A torch lifter's ball screw hangs in a pair of angular contact bearings, sunk in a block. This part clamps their outer rings, so that the screw can't move up.

The datum is the screw's axis at the top of the rings.

- Outer rings: 28 outside, 22.9 inside. They stand 0.4 proud of the block.
- A lock nut, 21 across and 11 high, turns with the screw inside the part.
- Block: M5 threads at 17 to each side and 13 fore and aft.
- A fixed plate stands 21 behind the axis.
- A turning coupling, 32 across, begins 21.5 above the datum. Screw heads must stay clear of it.
- Thrust: 4.3 kN at the motor's peak.
- 40 a year.

Bending sets the thickness. To stay tight against 4.3 kN, the four screws are set to about 1.5 kN each, 6 kN in all. On each side, 3 kN acts about 8.7 mm outside the ring's share of the load, across a section 14 mm wide beside the bore. In 9.53 mm S235 that is 3000 x 8.7 / 212 = 123 MPa. At 4.76 mm it would be four times as much and yield.

The bore is 24 mm. It clears the lock nut by 1.5 mm all round and presses on the outer 2 mm of the rings. The cap measures 50 x 38 mm, which leaves 2 mm to the plate behind. With 5 mm screw heads it ends 7 mm below the coupling.

It is a flat piece, so the laser cuts it, a jig places the holes, and it is tumbled and blackened.

CAD program (CadQuery, mm):

```python
"""Bearing cap."""

import cadquery as cq

THICK = 9.53
CLEAR = {3: 3.4, 4: 4.5, 5: 5.5, 6: 6.6, 8: 9, 10: 11, 12: 13.5}
CAP_SCREWS = [(x, y) for x in (-17, 17) for y in (-13, 13)]


def make_bearing_cap():
    return (
        cq.Workplane("XY")
        .rect(50, 38)
        .extrude(THICK)
        .edges("|Z")
        .fillet(6)
        .cut(cq.Workplane("XY").circle(12).extrude(THICK))
        .cut(cq.Workplane("XY").pushPoints(CAP_SCREWS).circle(CLEAR[5] / 2).extrude(THICK))
    )


result = make_bearing_cap()
```
